A forked punch is held on the flat bed of a hand-driven slider, and this block presses it there. Datum: the bed's face, at the screw's axis.

- The fork's two parallel shanks are 5 mm rod, at 7.5 mm to each side of the screw. They lie in grooves in the bed and stand 3 mm proud of it.
- From 3 mm above the screw the shanks curve toward each other into a bow of 7.5 mm radius.
- An M4 screw with an 8 mm head pulls the block to the bed with about 1.5 kN.
- The bow takes the working blow; the block must keep the shanks from being pried off the bed by 4.7 N·m.
- The bed is 23 mm wide.
- Splashes of juice. Quantity: 20,000 a year.

The screw's pull has to reach the rods, not the bed. So the block's grooves are 2 mm deep where the rods stand 3 mm proud, and a 1 mm gap stays open under the block when it is tight.

It is a small grey iron casting, with its grooves cast in and only a 4.5 mm screw hole drilled, then painted. Many fit in one mould. The grooves follow the start of the bow, so the block sits on the rods over its whole height.

It is 24 wide, which covers the bed, 14 high and 7 thick. The screw bends it between the two rods. At the section through the hole, 1.5 kN gives 750 × 7.5/(9.5 × 7²/6) = 72 MPa, which grey iron carries.

The part in FreeCAD (millimetres):

```python
"""Punch clamp. z = 0 is the block's underside, 1 mm off the bed's face; x points up, to the bow."""

import math

import FreeCAD as App
import Part
from FreeCAD import Vector

DRAFT = 2
M4_CLEAR = 4.5
SHANK_Y = 7.5
ROD_D = 5
BOW_Z = 78  # the bow that joins the two shanks
CLAMP_Z = 75
CLAMP_W = 24
CLAMP_H = 14
CLAMP_T = 7
CLAMP_GAP = 1


def rounded_block(length, height, width, radius, taper=DRAFT):
    """A cast block with round edges, drafted to both sides of its plane."""
    corner = radius + 1
    half = width / 2
    inset = half * math.tan(math.radians(taper))
    x, y = length / 2, height / 2
    cx, cy = x - corner, y - corner

    across_x = Part.Face(Part.makePolygon([
        Vector(-x, -cy, 0),
        Vector(x, -cy, 0),
        Vector(x - inset, -cy, half),
        Vector(-x + inset, -cy, half),
        Vector(-x, -cy, 0),
    ])).extrude(Vector(0, 2 * cy, 0))
    across_y = Part.Face(Part.makePolygon([
        Vector(-cx, -y, 0),
        Vector(-cx, y, 0),
        Vector(-cx, y - inset, half),
        Vector(-cx, -y + inset, half),
        Vector(-cx, -y, 0),
    ])).extrude(Vector(2 * cx, 0, 0))

    corners = []
    for px, py, angle in ((cx, cy, 0), (-cx, cy, 90), (-cx, -cy, 180), (cx, -cy, 270)):
        centre = Vector(px, py, 0)
        cone = Part.makeCone(corner, corner - inset, half, centre, Vector(0, 0, 1), 90)
        cone.rotate(centre, Vector(0, 0, 1), angle)
        corners.append(cone)

    upper = across_x.multiFuse([across_y] + corners).removeSplitter()
    lower = upper.mirror(Vector(0, 0, 0), Vector(0, 0, 1))
    block = upper.fuse(lower).removeSplitter().Solids[0]
    rims = [e for e in block.Edges if abs(abs(e.CenterOfMass.z) - half) < 1e-5]
    return block.makeFillet(radius, rims)


def punch_rod():
    """One rod makes both punches, so that neither can turn in the clamp."""
    bow = BOW_Z - CLAMP_Z
    z = -CLAMP_GAP / 2
    shanks = [
        Part.makeCylinder(ROD_D / 2, CLAMP_H + bow, Vector(bow, y, z), Vector(-1, 0, 0))
        for y in (SHANK_Y, -SHANK_Y)
    ]
    centre = Vector(bow, 0, z)
    bend = Part.makeTorus(SHANK_Y, ROD_D / 2, centre, Vector(0, 0, 1), 0, 360, 180)
    bend.rotate(centre, Vector(0, 0, 1), -90)
    return bend.multiFuse(shanks)


def punch_clamp_casting():
    block = rounded_block(CLAMP_H, CLAMP_W, CLAMP_T, 1)
    block.translate(Vector(0, 0, CLAMP_T / 2))
    return block.cut(punch_rod())


clamp = punch_clamp_casting().cut(Part.makeCylinder(M4_CLEAR / 2, CLAMP_T))

result = clamp
Part.show(result)
```
